A drone's arm folds down at a joint, and this is the half on the body's side. Its datum is the joint face, square to the arm's axis. A 35 mm tube comes from the body and ends 6 mm short of that face, with a hole for an M3 screw in its side 24 mm from the face. Two 4.5 mm wires and one of 2 mm pass through. The joint turns on a 6 mm pin, 30 mm long under its head, lying across the arm in the plane of the face and 27 mm below the axis. The other half enters with a tongue 13.9 mm wide. Folded by 85°, its heel must land on a flat 20.6 mm below the axis, reaching 13.6 mm back from the face. A 13.5 mm wide hook catches a 4 mm cross pin 6 mm behind the face and 27 mm above the axis.

Full thrust brings 80 N·m, pressing the faces together and loading the pin with 1.8 kN; the hook pulls 130 N at rest and 260 N in a hard landing. Spray and dust; 12,000 a year.

Thrust goes through the end face and the pin, so the part is a stout barrel with a fork below it. I forge it solid in 7075-T6, mill it in three set-ups and ream the pin's bore. At 12,000 a year the dies pay, and far less is cut away than from bar.

The barrel is 41 mm outside, leaving 3 mm round the tube, and 55 mm long. A 28 mm bore lets the wires through and leaves a shoulder for the tube. Two M4 screws across a 0.8 mm slit grip it. The lugs meet at their tips, so the screws can't crush the tube. The M3 screw keeps it from turning.

The fork is 30 mm wide with a 14 mm slot, so each cheek is 8 mm and bears 900 / (8 × 6) = 19 MPa. A disc cutter leaves the slot's floor flat for 14 mm, enough for the heel. On top, two ears with 14 mm between them hold the catch pin.

The part in FreeCAD (millimetres):

```python
"""Inner hinge."""

import math
import FreeCAD as App
import Part
from FreeCAD import Vector

CLEAR = {2.5: 2.9, 3: 3.4, 4: 4.5, 5: 5.5}  # clearance holes
TUBE_D = 35
TUBE_SEAT = TUBE_D + 0.08  # a drawn tube slides in, and the pinch screws take up the play
BARREL_D, BARREL_L, BARREL_END, BARREL_BORE = 41, 55, 6, 28  # a hinge half: x from its joint face
PIN_Z, PIN_D, KNUCKLE_R = -27, 6, 6
FORK_W = 30
TONGUE_W = 14
FORK_FLOOR = -20.6
FORGE_DRAFT, FORGE_STOCK, GUSSET_L = 3, 1, 25
DISC_D = 40
END_MILL_D = 12
FORK_END = 14
SLIT_END = 26
SLIT_Z = -36.5
PINCH_X, PINCH_Z, PINCH_W, PINCH_EDGE = (36, 49), -24.5, 14, 4.5
PINCH_SLIT = 0.8  # the lugs meet at their tips once the tube is gripped, so that the screws can't crush it
CROSS_X, CROSS_Y = 24, 22
EAR_W, EAR_R, EAR_FLOOR = 24, 4.4, 21
CATCH, DOWEL_D = (6, 27), 4


def outline(centres, radius, y):
    """A convex polygon with rounded corners, parallel to XZ, from the centres of its corners (counter-clockwise in x, z)."""
    count = len(centres)
    headings = []
    for i, (x, z) in enumerate(centres):
        next_x, next_z = centres[(i + 1) % count]
        headings.append(math.atan2(next_z - z, next_x - x))

    def point(centre, angle):
        return Vector(centre[0] + radius * math.cos(angle), y, centre[1] + radius * math.sin(angle))

    edges = []
    for i in range(count):
        a, b = centres[i], centres[(i + 1) % count]
        start = headings[i] - math.pi / 2
        sweep = (headings[(i + 1) % count] - headings[i]) % (2 * math.pi)
        edges.append(Part.LineSegment(point(a, start), point(b, start)).toShape())
        edges.append(Part.Arc(point(b, start), point(b, start + sweep / 2), point(b, start + sweep)).toShape())
    return Part.Wire(edges)


def drill(at, d, depth):
    """A drilled hole along -y."""
    return Part.makeCylinder(d / 2, depth, Vector(*at), Vector(0, -1, 0))


def forged_lug(centres, radius, width):
    """A lug across the parting plane y = 0, drafted to both sides."""
    slope = math.tan(math.radians(FORGE_DRAFT))
    sections = [outline(centres, radius - abs(y) * slope, y) for y in (-width / 2, 0, width / 2)]
    lug = Part.makeLoft(sections, True, True)
    ends = [e for e in lug.Edges if abs(abs(e.CenterOfMass.y) - width / 2) < 1e-3]
    return lug.makeFillet(1, ends)


def disc_cut(x0, x1, z, y0, y1, d=DISC_D):
    """What a disc cutter takes between y0 and y1 as its middle goes from x0 to x1."""
    return Part.Face(outline([(x0, z), (x1, z)], d / 2, y0)).extrude(Vector(0, y1 - y0, 0))


def hinge_profile():
    """What milling leaves, seen along the pin: both end faces, and the knuckle."""
    low, top = Vector(0, 0, PIN_Z - KNUCKLE_R), Vector(0, 0, PIN_Z + KNUCKLE_R)
    sides = Part.makePolygon([low, Vector(BARREL_L, 0, low.z), Vector(BARREL_L, 0, BARREL_D), Vector(0, 0, BARREL_D), top])
    knuckle = Part.Arc(top, Vector(-KNUCKLE_R, 0, PIN_Z), low).toShape()
    return Part.Face(Part.Wire(sides.Edges + [knuckle]))


def hinge_forging():
    """A hinge half as it leaves the dies: solid, with stock on the faces that are milled."""
    front, low = -KNUCKLE_R - 1.5 * FORGE_STOCK, PIN_Z - KNUCKLE_R - 1.5 * FORGE_STOCK
    # the gusset rises from (6, low) to (GUSSET_L, -8)
    lean = (GUSSET_L - 6) / (-8 - low)
    inset = 3 * math.hypot(1, lean)
    knuckle = [(front + 3, low + 3), (6 + 3 * lean - inset, low + 3), (GUSSET_L - 3 * lean - inset, -11), (front + 3, -11)]
    ear = [(CATCH[0], 0), CATCH]
    pinch_top = -12 - PINCH_EDGE
    pinch = [(PINCH_X[0], PINCH_Z), (PINCH_X[1], PINCH_Z), (PINCH_X[1], pinch_top), (PINCH_X[0], pinch_top)]

    body = Part.makeCylinder(BARREL_D / 2, 2 * BARREL_L)
    body.Placement = App.Placement(Vector(-GUSSET_L, 0, 0), App.Rotation(Vector(1, 1, 1), 120))
    for centres, radius, width in ((knuckle, 3, FORK_W + 2 * FORGE_STOCK), (ear, EAR_R, EAR_W), (pinch, PINCH_EDGE, PINCH_W)):
        lug = forged_lug(centres, radius, width)
        box = lug.BoundBox
        box.enlarge(0.1)
        body = body.fuse(lug)
        # the seam between the lug and the barrel
        seam = [e for e in body.Edges
                if all(abs(math.hypot(p.y, p.z) - BARREL_D / 2) < 0.01 and box.isInside(p) for p in e.discretize(7))]
        body = body.makeFillet(2, seam)
    return body.fuse(Part.makeCone(4.5, 4, 4, Vector(CROSS_X, CROSS_Y - 4, 0), Vector(0, 1, 0)))


def machine_hinge(hinge):
    """End faces and knuckle, tube socket, cable bore, pinch slit, latch slot and cross holes."""
    envelope = hinge_profile().extrude(Vector(0, 2 * BARREL_D, 0))
    envelope.translate(Vector(0, -BARREL_D, 0))
    hinge = hinge.common(envelope)

    socket = [(0, 0), (0, BARREL_BORE / 2 + 1), (1, BARREL_BORE / 2), (BARREL_END, BARREL_BORE / 2), (BARREL_END, TUBE_SEAT / 2),
              (BARREL_L - 0.5, TUBE_SEAT / 2), (BARREL_L, TUBE_SEAT / 2 + 0.5), (BARREL_L, 0), (0, 0)]
    socket = Part.Face(Part.makePolygon([Vector(x, y, 0) for x, y in socket]))
    cuts = [
        socket.revolve(Vector(0, 0, 0), Vector(1, 0, 0), 360),
        disc_cut(SLIT_END, BARREL_L + DISC_D, SLIT_Z, -PINCH_SLIT / 2, PINCH_SLIT / 2),
        disc_cut(CATCH[0] - EAR_R, CATCH[0] + EAR_R, EAR_FLOOR + DISC_D / 2, -TONGUE_W / 2, TONGUE_W / 2),
    ]
    for x in PINCH_X:
        cuts.append(drill((x, PINCH_W / 2 + 0.5, PINCH_Z), CLEAR[4], PINCH_W / 2 + 0.5))
        cuts.append(drill((x, 0, PINCH_Z), 4, PINCH_W / 2 + 0.5))  # tap
    cuts.append(drill((CROSS_X, CROSS_Y, 0), 3, 6))  # tap
    cuts.append(drill((CATCH[0], EAR_W / 2, CATCH[1]), DOWEL_D, EAR_W))
    cuts.append(drill((0, FORK_W / 2, PIN_Z), PIN_D, FORK_W))  # ream
    for tool in cuts:
        hinge = hinge.cut(tool)
    return hinge


hinge = machine_hinge(hinge_forging())
hinge = hinge.cut(disc_cut(-DISC_D, FORK_END, FORK_FLOOR - DISC_D / 2, -TONGUE_W / 2, TONGUE_W / 2))

# seats for the pin's head and nut
for side in (1, -1):
    y = side * (FORK_W + END_MILL_D) / 2
    seat = outline([(y, PIN_Z - KNUCKLE_R - 1), (y, PIN_Z + KNUCKLE_R + 1)], END_MILL_D / 2, -KNUCKLE_R - 1)
    seat = Part.Face(seat).extrude(Vector(0, 2 * (KNUCKLE_R + 1), 0))
    seat.rotate(Vector(0, 0, 0), Vector(0, 0, 1), 90)
    hinge = hinge.cut(seat)

result = hinge.removeSplitter()
Part.show(result)
```
